- Purpose: tell a robot's controller that its vertical slide is at the top, by blocking a light beam.
- Datum: the fixed plate's front face, and the slide's mid-height in its top position.
- The flag sits on the slide's flat flank, which is square to the plate. The flank has M3 threads 6 mm from the plate, 6 mm above and below mid-height; the slide is 24 mm tall.
- The sensor stands on the plate, its beam 27 mm above mid-height. Its gap is 3.1 mm wide and open from 3.2 to 10.8 mm off the plate; the gap's middle lies 0.6 mm out from the flank.
- The beam must be blocked over the last 3 mm of rise.
- Travel 54 mm at up to 200 mm/s, with no other load.
- Indoors; 400 a year.

A flat blade is enough, because the flank already lies beside the sensor's gap. Sheet of 1.2 mm has its middle 0.6 mm off the flank, exactly in the middle of the gap, with 0.95 mm free on each side. DC01 is opaque and cheap to laser-cut; zinc plating keeps it from rusting and adds almost no thickness.

The lower part is 8 mm wide and centred on the two screws, which leaves 2.3 mm of metal beside each 3.4 mm hole. At that width the blade would stand 2 mm off the plate and strike the floor of the sensor's gap at 3.2 mm. Above the slide it therefore narrows to 5 mm, from 5 to 10 mm off the plate.

The tip is 30 mm above mid-height, 3 mm past the beam at the top. The whole flag is 40 mm long, and its free corners are rounded to 1 mm.

The model, in CadQuery:

```python
"""Z flag, drawn where it sits in the robot's head, with the slide at the top.

x runs out from the plate, whose front face is at x = 99; z runs up, with the slide's mid-height at z = 363. y is counted from the head's middle plane: the flank is at y = -3.4, and the flag lies on its -y side.
"""

import cadquery as cq

COVER_T = 1.2
CLEAR = {3: 3.4, 4: 4.5, 5: 5.5}
SLIDE_Z = 363
Z_SENSOR_AT = (-4, 390)
Z_FLAG_X = 106.5
Z_FLAG_SCREW_Z = (357, 369)

Z_FLAG_Y = Z_SENSOR_AT[0] + COVER_T / 2
Z_FLAG_HOLES = [(Z_FLAG_X - 1.5, z) for z in Z_FLAG_SCREW_Z]

x, top = Z_FLAG_X, Z_SENSOR_AT[1] + 3
flag = (
    cq.Workplane("XZ", origin=(0, Z_FLAG_Y, 0))
    .polyline([
        (x - 5.5, SLIDE_Z - 10),
        (x + 2.5, SLIDE_Z - 10),
        (x + 2.5, top),
        (x - 2.5, top),
        (x - 2.5, SLIDE_Z + 13),
        (x - 5.5, SLIDE_Z + 10),
    ])
    .close()
    .extrude(COVER_T)
    .edges("|Y and (<Z or >Z)")
    .fillet(1)
)
holes = (
    cq.Workplane("XZ", origin=(0, Z_FLAG_Y, 0))
    .pushPoints(Z_FLAG_HOLES)
    .circle(CLEAR[3] / 2)
    .extrude(COVER_T)
)

result = flag.cut(holes)
```
